Design the piece that makes a toy robot's two legs swing in opposition. It turns about an upright post in the pelvis, and joins two levers that stand on the hip shafts.

Take the post's axis and the rocker's mid-plane as datum. The post is of glass-filled nylon, 4.1 mm in diameter at its top and 4.2 mm at its foot. A seat lies 1.65 mm below the mid-plane, and the underside of a 6 mm washer head 1.95 mm above it. The levers are acetal plates, 3 mm thick, between 12.1 and 15.1 mm to either side. Each has a window with flat cheeks 5.2 mm apart, front and rear. With the lever upright it reaches from 2.85 mm below the mid-plane to 3.6 mm above it, and its edges toward the post have a 0.5 mm chamfer. They swing 15 degrees each way about the hip axis, 20.5 mm below the mid-plane.

At the motors' limit each lever pushes with about 10 N. There is no grease after assembly, and play shows as a wobble of the whole toy. Yearly need: 100,000.

At 15 degrees a lever's window moves 20.5 × tan 15° = 5.5 mm. With arms of 14.1 mm the rocker turns 23 degrees, and its ends draw inward by 1.1 mm, still inside the lever's 3 mm plate. The cheeks lean one way while the rocker turns another, so each end is a 5 mm ball, with 0.2 mm of play in its window.

Plain acetal would squeak and wear on the acetal levers without grease, and the wear would add play. So the rocker is moulded in acetal with about 20% PTFE, which suits dry sliding on them. On the post the load is spread: 2 × 10 N / (4.1 mm × 3.2 mm) gives about 1.5 MPa. The hub is 9 mm across and 3.2 mm thick, which leaves 0.4 mm of end play. Its 4.45 mm bore turns freely on the post.

The webs taper from hub to ball. Just outside the hub they are 7.1 mm wide: 10 N × 9.6 mm / 27 mm³ gives about 4 MPa, little for acetal. They run at full depth into the balls. A 1.4 mm hole through each ball leaves 1.8 mm of plastic round it, so that it doesn't sink. Parting through the balls' middle needs no slides.

The model, in build123d:

```python
"""Rocker. Its webs run at full depth into the balls, which are cored."""

import math
from build123d import *

PLAY = 0.25
POST_D = 4.2
ROCKER_ARM = 14.1
ROCKER_T = 3.2
ROCKER_HUB_D = 9
ROCKER_BALL_D = 5
ROCKER_CORE_D = 1.4
ROCKER_WEB = ((1.5, 4.2), (13.6, 1.6))  # from the hub into the ball: place, half width


def mitres(outline):
    """For each corner of a polygon, the step that moves both its sides in by 1."""
    points = [Vector(p[0], p[1]) for p in map(tuple, outline)]
    sides = list(zip(points, points[1:] + points[:1]))
    normals = [Vector(0, 0, math.copysign(1, sum(p.cross(q).Z for p, q in sides))).cross(b - a).normalized() for a, b in sides]
    return [(m + n) / (1 + m.dot(n)) for m, n in zip(normals[-1:] + normals, normals)]


def plane(axis, at=0):
    """The sketch plane square to an axis, with the two other axes in their usual order: (y, z), (x, z) or (x, y)."""
    return {"X": Plane.YZ.offset(at), "Y": Plane.XZ.offset(-at), "Z": Plane.XY.offset(at)}[axis]


def point(axis, at, along):
    return plane(axis, along).from_local_coords(at)


def inset(outline, by):
    """A polygon with each side moved in by so much."""
    return [tuple(Vector(p) + way * by)[:2] for p, way in zip(outline, mitres(outline))]


def prism(axis, outline, start, end, draft=0.0, radius=0.0):
    """A polygon, its corners rounded, extruded along an axis; it narrows toward the end by the draft, in degrees."""
    narrow, wires = abs(end - start) * math.tan(math.radians(draft)), []
    for along, corners in ((start, outline), (end, inset(outline, narrow))):
        wire = Wire.make_polygon([Vector(p) for p in corners])
        if radius:
            wire = Face(wire).fillet_2d(radius, wire.vertices()).outer_wire()
        wires.append(plane(axis, along).from_local_coords(wire))
    return Solid.make_loft(wires, ruled=True) if draft else Solid.extrude(Face(wires[0]), point(axis, (0, 0), end) - point(axis, (0, 0), start))


def turned(axis, at, profile):
    """A profile of (radius, along) revolved about an axis through a point."""
    across = plane(axis).x_dir
    face = Face(Wire.make_polygon([point(axis, at, along) + across * r for r, along in profile]))
    return Solid.revolve(face, 360, Axis(point(axis, at, 0), plane(axis).z_dir)).rotate(Axis(point(axis, at, 0), plane(axis).z_dir), 37)


def drafted(axis, outline, start, middle, end, radius=0.0, draft=1.0):
    """An extrusion that is widest at the parting between its ends."""
    return prism(axis, outline, middle, start, draft, radius) + prism(axis, outline, middle, end, draft, radius)


def bore(d, start, end, blind=False):
    """A bore along z, with a lead-in at its start."""
    way = math.copysign(0.2, end - start)
    floor = end if blind else end + way
    return turned("Z", (0, 0), [(0, start - way), (d / 2 + 0.2, start - way), (d / 2 + 0.2, start), (d / 2, start + way), (d / 2, floor), (0, floor)])


with BuildPart() as rocker:
    Cylinder(ROCKER_HUB_D / 2, ROCKER_T)
    for side in (1, -1):
        web_ = (*((side * x, y) for x, y in ROCKER_WEB), *((side * x, -y) for x, y in ROCKER_WEB[::-1]))
        add(drafted("Z", web_, -ROCKER_T / 2, 0, ROCKER_T / 2))
        with Locations((side * ROCKER_ARM, 0, 0)):
            Sphere(ROCKER_BALL_D / 2)
            Hole(ROCKER_CORE_D / 2)
    add(bore(POST_D + PLAY, -ROCKER_T / 2, ROCKER_T / 2), mode=Mode.SUBTRACT)

result = rocker.part
```
